Cover for the inner side of a robot's cranked forearm; 200 a year. Datum: z along the forearm's roll axis from the seam, y toward the back.

- Lower arm cover: 52 mm across, ends at z = -0.3 and turns against this one.
- Roll drive inside: 45 mm across up to z = 1.5, then 44 up to z = 37. Its four screws, on an 18 mm circle, are driven from above, through an opening closed by a plug (flange 30 x 1.5 mm, spigot 25.8).
- Metal plate: front face at y = 28.3, M2 threads at z = 66 and 96; its foot on the drive, with the screw heads, reaches z = 47.
- Wrist: 52 mm across, turns about a y-axis at z = 130, end face at y = 25.7. Its 44 mm drive passes through to the plate.
- Rear cover: meets this one at y = 32, 50.8 mm wide, rounded about z = 130.
- Above z = 55 the wrist swings in front of y = 26.
- Only knocks and hands load it.

The plate carries the arm, so this cover can be thin: 1.7 mm of PA12, printed from powder and painted. Its shape, a round stub that steps back into a flat crank, would need a mould with cores, which 200 a year don't justify.

The stub is 52 mm across and starts at z = 0.3, which leaves 0.6 mm to the cover that turns below. Inside, 48.6 mm clears the drive. It closes at z = 52, under the swinging wrist, with a 26 mm hole that lets a driver reach all four screws and a recess for the plug.

Above, the front wall stands at y = 26.3, 0.6 mm behind the wrist's end face. A 45 mm hole passes the wrist's drive. Two 9 mm pads bridge the last gap to the plate, so the countersunk screws don't bend the wall. The shell is open at y = 32, where the rear cover takes over.

The part in CadQuery (millimetres):

```python
"""Forearm shell."""

import cadquery as cq

J6_Z = 130
SEAM = 0.3  # half the gap between covers that turn on each other
SMALL_OD = 44
J6_OUT = 28.3
WALL = 1.7
LAP = 0.2
FORE_R = 26
CAP_T = 1.5
STUB_TOP, CRANK_Z, CRANK_IN, CRANK_SPLIT, PLUG_D = 52, 50, 26.3, 32, 30
SCREW = 2
CLEAR = 2.4
FAR = 600

FOREARM_SCREWS = [(0, 66), (0, 96)]


def forearm(wall):
    """The cranked forearm, or the room inside it."""
    r = FORE_R - wall
    crank = (
        cq.Workplane("XZ", origin=(0, 0, (CRANK_Z + J6_Z) / 2))
        .slot2D(J6_Z - CRANK_Z + 2 * r - 1.2, 2 * r - 1.2, 90)
        .extrude(-(CRANK_SPLIT + wall))
    )
    notch = (
        cq.Workplane("XY", origin=(-FAR, -FAR, STUB_TOP - wall))
        .box(2 * FAR, FAR + CRANK_IN + wall, FAR, centered=False)
        .edges("|X").edges(">Y").edges("<Z")
        .fillet(5 + wall)
    )
    stub = cq.Workplane("XY", origin=(0, 0, SEAM - wall)).circle(r).extrude(STUB_TOP + 30)
    return stub.union(crank).cut(notch)


shell = forearm(0).cut(forearm(WALL))

# screw bosses and the seat of the plug
bosses = (
    cq.Workplane("XZ", origin=(0, J6_OUT, 0))
    .pushPoints(FOREARM_SCREWS)
    .circle(9 / 2)
    .extrude(J6_OUT - CRANK_IN - 1)
)
seat = (
    cq.Workplane("XY", origin=(0, 0, STUB_TOP - 3))
    .circle((PLUG_D + 4) / 2)
    .circle((PLUG_D - 4) / 2)
    .extrude(2)
)
shell = shell.union(bosses).union(seat)

# openings for the J6 module and the plug, and the groove round the stub
module_bore = cq.Workplane("XZ", origin=(0, 0, J6_Z)).circle((SMALL_OD + 1) / 2).extrude(-FAR)
plug_bore = cq.Workplane("XY", origin=(0, 0, STUB_TOP - CAP_T)).circle((PLUG_D + LAP) / 2).extrude(3)
seat_bore = cq.Workplane("XY", origin=(0, 0, STUB_TOP - 3)).circle((PLUG_D - 4) / 2).extrude(3)
groove = (
    cq.Workplane("XY", origin=(0, 0, 5))
    .circle(FORE_R + 0.5)
    .circle(FORE_R - 0.3)
    .extrude(0.6)
)
shell = shell.cut(module_bore).cut(plug_bore).cut(seat_bore).cut(groove)

# countersunk screw holes
result = (
    shell.copyWorkplane(cq.Workplane("XZ", origin=(0, CRANK_IN, 0)))
    .pushPoints(FOREARM_SCREWS)
    .cskHole(CLEAR, 2.26 * SCREW, 90, depth=3)
)
```
